On a cleaning drone, a spray tip is held against the end of a brass stub with an M18 × 1.5 outside thread, which stands 20 mm clear of its mounting post. The tip has a flange 16 mm across and 5 mm thick, then a 10 mm stem 15 mm long whose last 4 mm carry spanner flats that must stay reachable; under the flange an O-ring seals an 11 mm circle at 200 bar. Tips are changed often with wet hands, the nozzle may be knocked back with 100 N, and 30 of these retainers a year will do.

Water at 200 bar on an 11 mm circle pushes the tip out with 20 MPa × 95 mm² = 1.9 kN. A screwed cap holds it by its flange. I turn it from brass C360, which cuts cleanly, resists water and doesn't gall on the brass stub.

The cap is 24 mm across and 34 mm long. Its bore is 23 mm deep, so past the flange 18 mm overlaps the stub, and 2 mm stays free before the post. The thread stops at 20.5 mm, leaving 2.5 mm for the tap's lead.

The end wall is 11 mm thick, which leaves exactly the stem's last 4 mm outside. A spanner there sets the fan's angle while the cap is tightened. The stem's hole is 10.2 mm. Three grooves 0.6 mm deep ring the outside; at their root the wall sees about 12 MPa. They run the way the hand turns, so alone they wouldn't keep wet fingers from slipping. A straight knurl of 1 mm pitch along the outside gives that hold, 0.5 mm deep and rolled before the bore is cut; it stays shallower than the grooves, so the 12 MPa stands.

The model, in FreeCAD:

```python
"""Nozzle cap."""

import FreeCAD as App
import Part
from FreeCAD import Vector

NOZZLE_M = 18
NOZZLE_PITCH = 1.5
CAP_D = 24
CAP_L = 34
CAP_ROOM = 23
CAP_THREAD = 20.5
JET_D = 10
CAP_EDGE, CAP_GROOVE, CAP_GROOVES, JET_HOLE = 0.8, (2, 0.6), (5, 10, 15), JET_D + 0.2
CAP_KNURL = (75, 0.5)               # furrows round the cap, 1 mm apart; their depth

cap = Part.makeCylinder(CAP_D / 2, CAP_L)
cap = cap.makeChamfer(CAP_EDGE, [e for e in cap.Edges if isinstance(e.Curve, Part.Circle)])

for z in CAP_GROOVES:
    base = Vector(0, 0, z)
    ring = Part.makeCylinder(CAP_D / 2 + 1, CAP_GROOVE[0], base)
    ring = ring.cut(Part.makeCylinder(CAP_D / 2 - CAP_GROOVE[1], CAP_GROOVE[0], base))
    cap = cap.cut(ring)

# straight knurl, for wet fingers
r, d = CAP_D / 2, CAP_KNURL[1]
diamond = Part.makePolygon([
    Vector(r - d, 0, 0),
    Vector(r, -d, 0),
    Vector(r + d, 0, 0),
    Vector(r, d, 0),
    Vector(r - d, 0, 0),
])
furrow = Part.Face(diamond).extrude(Vector(0, 0, CAP_L))
cap = cap.cut([
    furrow.rotated(Vector(0, 0, 0), Vector(0, 0, 1), i * 360 / CAP_KNURL[0])
    for i in range(CAP_KNURL[0])
])

cap = cap.cut(Part.makeCylinder(NOZZLE_M / 2, CAP_THREAD))
cap = cap.cut(Part.makeCylinder((NOZZLE_M - NOZZLE_PITCH) / 2, CAP_ROOM))
cap = cap.cut(Part.makeCylinder(JET_HOLE / 2, CAP_L))

result = cap
Part.show(result)
```
